The lift chain of a parking tower runs up and down between straight tracks. This part is one length of the outer track, which stops the chain's rollers from being pushed outward.

Measure from the line of the chain's pins and from the chain's middle plane. The rollers are 90 mm across, and their treads lie 27.5 to 57.5 mm from the middle plane. The track's face stands 47 mm from the pin line. The chain's plates reach 26.5 mm from the middle plane and must not rub.

A loaded pallet hangs 630 mm outside the pins and presses one roller on the track with 10 kN. Brackets hold the track at most 760 mm apart. The whole track is 8,645 mm long, and bar comes in 6 m lengths, so each track is made of two. Outdoors, greased; 480 lengths a year.

A roller midway between two brackets bends the track with 10 kN × 760 mm / 4 = 1.9 kN m. I use a flat bar of 70 × 25 mm and stand its 70 mm in the direction of the push, which gives 93 MPa. Laid flat, the same bar would see about 260.

The roller runs on the 25 mm edge. Placed 30 to 55 mm from the chain's middle plane, the edge lies within the tread and stays 3.5 mm clear of the plates.

The material is S355, which welds readily to the brackets. Each piece is half the track, 4,322.5 mm, so all lengths are alike and fit the stock bar. Both ends are sawn square, but a square joint in a bar 25 mm thick doesn't weld through. So the end that meets the other length is then bevelled by 30° from both 70 mm faces, 11.5 mm deep, which leaves 2 mm at the root. The upper length is the same piece turned end for end, and the track's own two ends stay square. The butt weld is ground flush on the running edge, and on the 70 mm face toward the chain's plates, where a cap of 2 to 3 mm would take up most of the 3.5 mm clearance. There are no holes.

CAD program (CadQuery, mm):

```python
"""Outer rail, along z from its square end and centred on its section: the pin line lies 82 mm away along x, the chain's middle plane 42.5 mm away along y."""

import math
import cadquery as cq

WHEEL_Z = 2970
CHAIN_SAG = 5  # room for the lower bight, which rises and falls as the links pass
TRACK_BAR = (70, 25)
TRACK_FOOT, TRACK_HEAD = WHEEL_Z - CHAIN_SAG, 11610
OUTER_RAIL = (TRACK_HEAD - TRACK_FOOT) / 2  # two butt-welded lengths make a rail
BUTT_BEVEL, BUTT_ROOT = 30, 2  # the bevels' angle from the square end, and the thickness left between them

w, h = TRACK_BAR
shoulder = OUTER_RAIL - (h - BUTT_ROOT) / 2 * math.tan(math.radians(BUTT_BEVEL))

result = (
    cq.Workplane("YZ")
    .polyline([
        (-h / 2, 0),
        (h / 2, 0),
        (h / 2, shoulder),
        (BUTT_ROOT / 2, OUTER_RAIL),  # this end meets the other length, which is turned end for end
        (-BUTT_ROOT / 2, OUTER_RAIL),
        (-h / 2, shoulder),
    ])
    .close()
    .extrude(w / 2, both=True)
)
```
